- Closes the open underside of a quadcopter's hollow arm, holds the motor up in its seats and guides the arm on its hinge pin.
- Datum: rotor axis at the arm's underside; x outward, z up; mm.
- Arm channel: 7.6 wide along the motor, y −2.6 to 3.4 at the root; a round room 7.6 across surrounds the pin. Underside z 0, stepping up to z 4.3 from x −48.3 to −51.3 at y 4.8, from x −53.5 to −56.5 at y −4.8.
- Motor: 7 across, x −9.5 to −25.5, lowest line z 1.7. A rubber pad 0.8 thick goes beneath it at x −16.
- Pod floor: 1 thick, begins at x −4.6 behind an opening 4.5 wide.
- Screws: 1.4, from below, at x −33 and x −58; arm bosses end 2.3 above the underside.
- Hinge pin: 4 across at (−66, 3), reaching z 6.2; side thrust about 100 N at worst.
- Motor cooling air must get out beyond x −23.
- Made 200,000 times a year.

Most of this cover is a 1.1 mm strip of moulded ABS that follows the arm's stepped underside with 0.1 mm of gap on each side.

Its outer end is a hook about 4 mm wide that lies on the pod's floor, so two screws are enough to close the whole length. Screw heads sink into hollow posts. The strip's inner face lies at z 1.1, 0.6 mm under the motor; the 0.8 mm pad is squeezed by a quarter and keeps the can in its seats. Low ribs along both edges stiffen the strip there.

Two slots, 7 x 1.2 mm, let the air out at the motor's rear end.

At the hinge the strip thickens to 1.8 mm and becomes an eye with a 4.2 mm bore. The pin's 100 N spreads over about 4 x 1.6 mm, or 16 MPa, which ABS bears. When the open arm is pushed against its stop, the pin presses the eye inward. The eye is 7.5 mm across and centred on the pin, so it meets the knuckle's wall after 0.05 mm and passes the thrust on into the arm there. With the 0.1 mm of gap that the rest of the strip has, the root screw, whose clearance is 0.1 mm too, could meet the thrust first; 100 N on 1.4 x 1 mm of its seat is 71 MPa, and ABS yields at about 40.

The model, in CadQuery:

```python
"""Rear right cover."""

import math
import cadquery as cq

WALL = 1.0
PLATE = 1.1
RIB = 0.9
DRAFT = 0.7
PLAY = 0.2
SLOPE = math.tan(math.radians(DRAFT))
SHUT_OFF = 3.5
COVE = 0.5
SHUT_SLOPE = math.tan(math.radians(SHUT_OFF))
SCREW_CLEAR, SCREW_HEAD = 1.6, 2.9
LENGTH, TONGUE = 66, 4.3
LOW_STEP, LOW_RUN = (-48.3, -53.5), 3
ARM_W = 9.6
CRANK = 3
OUTLET_X = -26.5
OUTLET_L = 7
COVER_SCREW_X = -33
ROOT_SCREW = 8
WELL_SEAT = 1.3
TONGUE_WALLS, TONGUE_FROM, HOOK_L = (2.2, 1.4), -46, 1.1  # the outer and inner walls thicken toward the root
KNUCKLE_R = 5.2
KNUCKLE_WALL = 1.4
PIN_D = 4
HEEL = 1.2
EYE_T = 1.8
MOTOR_X = -9.5
MOTOR_SHAFT_L = 4.5
PINION_WAY = 4.5
AIR_SLOT = 1.2
WELL_TOP = WELL_SEAT + WALL
PINION_WAY_END = MOTOR_X + MOTOR_SHAFT_L + 0.4

gap = 0.1


def block(x0, x1, y0, y1, z0, z1):
    return cq.Workplane(origin=(x0, y0, z0)).box(x1 - x0, y1 - y0, z1 - z0, centered=False)


def post(at, d, root_z, free_z):
    """A round boss or core pin, d across at its free end."""
    high = free_z - root_z
    return cq.Workplane(obj=cq.Solid.makeCone(d / 2 + SLOPE * high, d / 2, high, cq.Vector(*at, root_z)))


def room(corners):
    """A convex part of the arm's open underside, less the wall and the gap, with draft."""
    return (
        cq.Workplane()
        .polyline(corners)
        .close()
        .offset2D(-(WALL + gap), "intersection")
        .extrude(TONGUE + EYE_T + 0.2, taper=DRAFT)
    )


# the open underside of the arm: a narrow tongue that widens toward the motor
root, half = HEEL + 0.6 - LENGTH, ARM_W / 2
outer, inner = (half + WALL - wall for wall in TONGUE_WALLS)
tongue = room([(root, -outer), (COVER_SCREW_X, -outer), (COVER_SCREW_X, inner), (root, inner)])
pod = room([
    (TONGUE_FROM - 5, half - 2 * outer),
    (TONGUE_FROM + 5, -half),
    (MOTOR_X + WALL, -half),
    (MOTOR_X + WALL, half),
    (TONGUE_FROM + 1.6, half),
    (TONGUE_FROM - 3 * 1.6, inner - 3 * (half - inner)),
])
trough = (
    tongue.union(pod)
    .faces("<X or >X")
    .edges()
    .filter(lambda e: e.BoundingBox().zlen > 1)
    .fillet(COVE)
)

# the strip, with a slanted step across the arm
skew = LOW_STEP[0] - LOW_STEP[1]
foot, shift = (LOW_STEP[0] + LOW_STEP[1]) / 2 - skew, 0.75 * PLATE
profile = [
    (0, 0),
    (foot, 0),
    (foot - LOW_RUN, TONGUE),
    (-90, TONGUE),
    (-90, TONGUE + PLATE),
    (foot - LOW_RUN + shift, TONGUE + PLATE),
    (foot + shift, PLATE),
    (0, PLATE),
]
strip = cq.Solid.extrudeLinear(
    cq.Wire.makePolygon([cq.Vector(x, -ARM_W, z) for x, z in profile], close=True),
    [],
    cq.Vector(2 * skew, 2 * ARM_W, 0),
)
part = cq.Workplane(obj=strip).intersect(trough)

# ribs along the motor, and the hook that lies on the pod's floor
high = WELL_TOP + 1
between = (
    cq.Workplane("YZ", origin=(COVER_SCREW_X - 1, 0, 0))
    .polyline([(-2.2 + SLOPE * high, 0), (2.2 - SLOPE * high, 0), (2.2, high), (-2.2, high)])
    .close()
    .extrude(1 - COVER_SCREW_X)
)
ribs = trough.intersect(block(COVER_SCREW_X, 0, -ARM_W, ARM_W, WALL / 2, WELL_TOP)).cut(between)
y = PINION_WAY / 2 - gap - 2 * PLATE * SHUT_SLOPE
part = (
    part.union(ribs)
    .union(block(MOTOR_X - 1, PINION_WAY_END - 2 * gap, -y, y, 0, PLATE))
    .union(block(MOTOR_X + 1, PINION_WAY_END + HOOK_L, -y, y, WALL + gap / 2, WALL + gap / 2 + PLATE))
)

# thicker from the root screw to the eye that runs on the hinge pin; the eye has half the strip's gap, so that it bears on the knuckle's wall before the root screw meets the pin's thrust
eye_r = KNUCKLE_R - KNUCKLE_WALL - gap / 2
part = part.union(
    trough.intersect(block(-2 * LENGTH, ROOT_SCREW - LENGTH, -ARM_W, ARM_W, TONGUE + WALL / 2, TONGUE + EYE_T))
).union(post((-LENGTH, CRANK), 2 * (eye_r - SLOPE * EYE_T), TONGUE, TONGUE + EYE_T))

# hollow posts that sink the heads of the two screws
for x, z in [(COVER_SCREW_X, 0), (ROOT_SCREW - LENGTH, TONGUE)]:
    seat = z + WELL_SEAT
    part = (
        part.union(post((x, 0), SCREW_HEAD + 2 * RIB, z + WALL / 2, z + WELL_TOP))
        .cut(post((x, 0), SCREW_HEAD, z - 1, seat))
        .cut(cq.Workplane(origin=(x, 0, seat - 1)).circle(SCREW_CLEAR / 2).extrude(WALL + 2))
    )

part = part.cut(
    cq.Workplane(origin=(-LENGTH, CRANK, TONGUE - 1)).circle((PIN_D + PLAY) / 2).extrude(EYE_T + 2)
)

# outlets of the motor's cooling air
part = part.cut(
    cq.Workplane(origin=(OUTLET_X, 0, 0))
    .rarray(OUTLET_L, AIR_SLOT + PLATE, 1, 2)
    .slot2D(OUTLET_L, AIR_SLOT)
    .extrude(PLATE)
)

result = part
```
